- Carries two gears on one axis in a small toy gearbox. One turns with the shaft at about 560 rpm; the other turns freely on it, the same way, at about 35 rpm.
- Distances run forward from the gearbox's back face.
- Rear bearing: a 2.15 mm bore from 0 to 2.2 mm. A moving slide passes 0.2 mm behind the back face and must not be touched.
- Free gear: from 2.3 to 10.95 mm, bore 2.15 mm. It must not wander forward.
- Fixed gear: from 11.9 to 19.15 mm, bore 1.98 mm. It is pressed on by hand tool and must end up in the right place without measuring.
- Front bearing: a 2.15 mm blind bore, straight from 26.3 to 28.65 mm.
- Worst load, when a limb is blocked and the drive's overload release lets go: 36 N sideways at 4 mm and 14 N sideways at 8.7 mm, their directions about 75 degrees apart.
- 300,000 a year.

Both gears want a stop between them, and the gap from 10.95 to 11.9 mm is the place for it. A collar 3 mm across and 0.8 mm thick fits there: the fixed gear is pressed down until it meets it, and the free gear is held back under it with 0.15 mm to spare.

Turning a 3 mm bar down to 2 mm over nearly its whole length would waste most of the steel. At 300,000 a year the shaft is headed from wire instead, and the collar is upset in the same blow. It is knurled just over the collar, where the pressed gear sits, so the running lengths stay smooth.

The diameter is 2 mm. The two side loads together bend the shaft by nearly 120 N mm at 8.7 mm, which gives some 150 MPa, well within this steel. The length is 28.35 mm, clear of the slide behind and of the blind bore's end. Both ends have a 0.3 mm lead-in.

CAD program (build123d, mm):

```python
"""Long gear shaft, z forward from a plane 3.8 mm in front of the gearbox's back face. Knurled (not drawn) over its collar for the fixed gear; the free gear runs under the collar."""

from math import radians, tan
from build123d import *

LEAD_IN = 0.3
GEAR_W = 2.5
GEAR_STEP = 4.6
GEAR_GAP = 0.15
CROWN_FACE = 3.65
GEAR_H, GEAR_SEATS = GEAR_STEP + GEAR_GAP + GEAR_W, [CROWN_FACE - GEAR_GAP + layer * GEAR_STEP for layer in range(3)]
SHAFT_D = 2
SHAFT_COLLAR = (3, 0.8)
SHAFT_STUB = 4
GEAR_SHAFT_TOP = GEAR_SEATS[2] + GEAR_H + SHAFT_COLLAR[1] + SHAFT_STUB
LONG_SHAFT_FOOT = -3.6


def rounded_wire(corners):
    """A closed wire of lines and arcs round corners (x, y, z, radius) that lie in one plane."""
    points, count = [Vector(c[:3]) for c in corners], len(corners)
    sides = [points[(k + 1) % count] - points[k] for k in range(count)]
    turns = [radians(sides[k - 1].get_angle(sides[k])) for k in range(count)]
    wanted = [c[3] * tan(turn / 2) for c, turn in zip(corners, turns)]
    room = [min(1, 0.94 * sides[k].length / (wanted[k] + wanted[(k + 1) % count] + 1e-9)) for k in range(count)]
    backs = [wanted[k] * min(room[k - 1], room[k]) for k in range(count)]
    ends = [(p - sides[k - 1].normalized() * backs[k], p + sides[k].normalized() * backs[k]) for k, p in enumerate(points)]
    edges = []
    for k, (start, end) in enumerate(ends):
        if backs[k]:
            edges.append(Edge.make_tangent_arc(start, sides[k - 1], end))
        edges.append(Edge.make_line(end, ends[(k + 1) % count][0]))
    return Wire(edges)


def spun(corners):
    """A profile of corners (radius, z, corner radius) revolved about Z."""
    return Solid.revolve(Face(rounded_wire([(r, 0, z, rest[0] if rest else 0) for r, z, *rest in corners])), 360, Axis.Z)


def shaft_profile(foot, steps):
    """The corners (radius, z) of a shaft that rises from foot in steps (diameter, upper end), with a lead-in at both ends."""
    corners, start = [], foot
    for d, end in steps:
        corners += [(d / 2, start), (d / 2, end)]
        start = end
    (low, _), (high, top) = corners[0], corners[-1]
    return [(0, foot), (low - LEAD_IN, foot), (low, foot + LEAD_IN), *corners[1:-1], (high, top - LEAD_IN), (high - LEAD_IN, top), (0, top)]


def collared(seat):
    """The steps of a gear shaft whose collar ends at the seat of its gear."""
    return [(SHAFT_D, seat - SHAFT_COLLAR[1]), (SHAFT_COLLAR[0], seat), (SHAFT_D, GEAR_SHAFT_TOP)]


with BuildPart() as part:
    add(spun(shaft_profile(LONG_SHAFT_FOOT, collared(GEAR_SEATS[1]))))

result = part.part
```
